Each channel of a tube pump needs its own adjustable end stop, 4,000 a year in all. A silicone tube, 2.5 mm thick when slack and about 1.9 mm when stretched, carries a collar 5 mm in diameter and 2 thick. Your part catches that collar and takes the tube's 5 N downward pull.

Datum: the tube's axis; the rotor is in front.

- The stops sit side by side at 8 mm pitch in a room 14 mm high. Its rear wall is 10.15 mm behind the tube at the bottom and leans forward by 1° of draft, to 9.9 mm at the roof; the front is open.
- A 2.9 mm tapping screw comes down from the roof, 6.2 mm behind the tube, and ends 0.5 mm above the room's bottom. Turning it must raise or lower the stop by 8 mm in all.
- The tube goes in from the front, without threading its end through.

Autoclaved at 121 °C.

The tube must enter sideways yet not slip out, so the seat is a keyhole. Its slot is 2.2 mm wide: a stretched tube passes, a slack one doesn't. Behind it are a 2.7 mm hole and a recess, 5.2 mm across and 1.5 deep, in which the collar drops and stays. The slot faces the rotor, so the tube can lean that way without touching an edge.

At 4,000 a year, moulding is the clear choice, in PP-GF30 for the autoclave. The draft runs along the tube, and the tool simply opens and shuts.

A width of 7.6 leaves 0.4 between neighbours, and the back reaches 9.8, which is 0.35 from the wall at the lowest setting and, as the wall leans in, 0.21 at the highest. Neighbours and wall thus keep the saddle from turning with its screw.

The seat is 4 thick. Round the screw it rises to 6, all that the 8 mm of travel leaves in the room. The screw cuts its own thread in a 2.3 mm hole, and even at the lowest setting about 3 mm of full thread holds the 5 N.

The part in CadQuery (millimetres):

```python
"""Saddle. It carries one tube's outlet collar, with the rotor toward +y. Its screw moves it 4 up or down, which trims that channel's dose by 7 % each way."""

import cadquery as cq

TUBE_HOLE = 2.7
TUBE_SLOT, TUBE_SEAT, STOP_SEAT = 2.2, 2.5, (5.2, 1.5)  # the slot that a stretched tube slips through, the floor under a collar, its recess
ANCHOR_DRAFT = 1
ANCHOR_R = 1
SADDLE_W = 7.6
SADDLE_Y = (-3.6, 9.8)
SADDLE_BOSS = (3, 6)
TENSION_Y = 6.2
TENSION_PILOT = 2.3


def half(size):
    return (-size / 2, size / 2)


SEAT_T = TUBE_SEAT + STOP_SEAT[1]


def keyhole(diameter, slot, z, h):
    """A round seat whose slot opens toward +y, the rotor's side, so the tube swings against no edge."""
    plane = cq.Workplane("XY", origin=(0, 0, z))
    opening = plane.box(slot, STOP_SEAT[0], h, centered=(True, False, False))
    return plane.circle(diameter / 2).extrude(h).union(opening)


def tapered(xs, ys, h, radius=ANCHOR_R, draft=ANCHOR_DRAFT):
    """A drafted block that stands on the parting face, z = 0."""
    plan = (
        cq.Sketch()
        .push([(sum(xs) / 2, sum(ys) / 2)])
        .rect(abs(xs[1] - xs[0]), abs(ys[1] - ys[0]))
        .reset()
        .vertices()
        .fillet(radius)
    )
    return cq.Workplane("XY").placeSketch(plan).extrude(h, taper=draft)


saddle = (
    tapered(half(SADDLE_W), [-y for y in SADDLE_Y], SEAT_T)
    .union(tapered(half(SADDLE_W), (-SADDLE_Y[1], -SADDLE_BOSS[0]), SADDLE_BOSS[1]))
    .cut(keyhole(TUBE_HOLE, TUBE_SLOT, 0, TUBE_SEAT))
    .cut(keyhole(STOP_SEAT[0], TUBE_HOLE, TUBE_SEAT, STOP_SEAT[1]))
    .cut(
        cq.Workplane("XY")
        .center(0, -TENSION_Y)
        .circle(TENSION_PILOT / 2)
        .extrude(SADDLE_BOSS[1])
    )
)

result = saddle
```
